In the back of each airlock door sits a steel plate that an electromagnet holds. The plate floats, and the gap round it needs closing so that dirt and wiping fluid stay out.

The plate is 74 x 26 x 8 with 1 mm corners. It lies in the middle of a recess of 78 x 30, also with 1 mm corners, and with the door shut it stands 2 mm proud of the door's surface, so 6 mm of its edge is inside. The recess has straight walls: the door's 1.2 mm skin first, then a welded cup of the same inside size. As the door shuts, the plate slides in by 0.7 and tilts a little to lie flat on the magnet. A soft washer behind it supplies just 24 N for this, so your part mustn't hold it back. Once the door is shut, it should end level with the door's surface. It is wiped daily with 70% alcohol or dilute peroxide. The room is at 5 to 40 °C, but a long run of the airlock's blower can warm the air at the plate to 63 °C, so all that sits there is bought for 70 °C. We need 600 a year.

The gap is 2 mm wide, and the plate must still slide and tilt, so the seal is a ring of soft closed-cell foam. Closed cells don't soak up the wiping fluid. The foam is silicone, which bears 70 °C, alcohol and dilute peroxide. The ring is stuck to the plate with silicone adhesive and only presses on the recess.

It is 3 mm wide when free, and the gap squeezes it by a third. That keeps it in touch with the wall when the plate tilts.

It is 3 mm deep, half of what the plate's edge offers. This bridges the joint between the 1.2 mm skin and the cup, and rubs on half the area that a full 6 mm would.

The inside is 74 x 26 with 1 mm corners, the outside 80 x 32 with corners of 3. An even width would make these 4, but then the foam would be 3.0 across the corner, in a gap of 2.8, and hardly pressed. With 3 it is 3.4.

The section is constant through its depth, so the ring is die-cut from 3 mm sheet in one piece.

The model, in CadQuery:

```python
"""Armature gasket. Soft foam, stuck round the armature and flush with the skin; it lets the armature slide and tilt. At its free width; the cup squeezes it by a third."""

import cadquery as cq

ARMATURE_W = 74
ARMATURE_H = 26
ARMATURE_FOAM = 3  # the ring round it, as cut

opening = (
    cq.Workplane("XY")
    .rect(ARMATURE_W, ARMATURE_H)
    .extrude(-ARMATURE_FOAM)
    .edges("|Z")
    .fillet(1)
)

result = (
    cq.Workplane("XY")
    .rect(ARMATURE_W + 2 * ARMATURE_FOAM, ARMATURE_H + 2 * ARMATURE_FOAM)
    .extrude(-ARMATURE_FOAM)
    .edges("|Z")
    .fillet(3)
    .cut(opening)
)
```
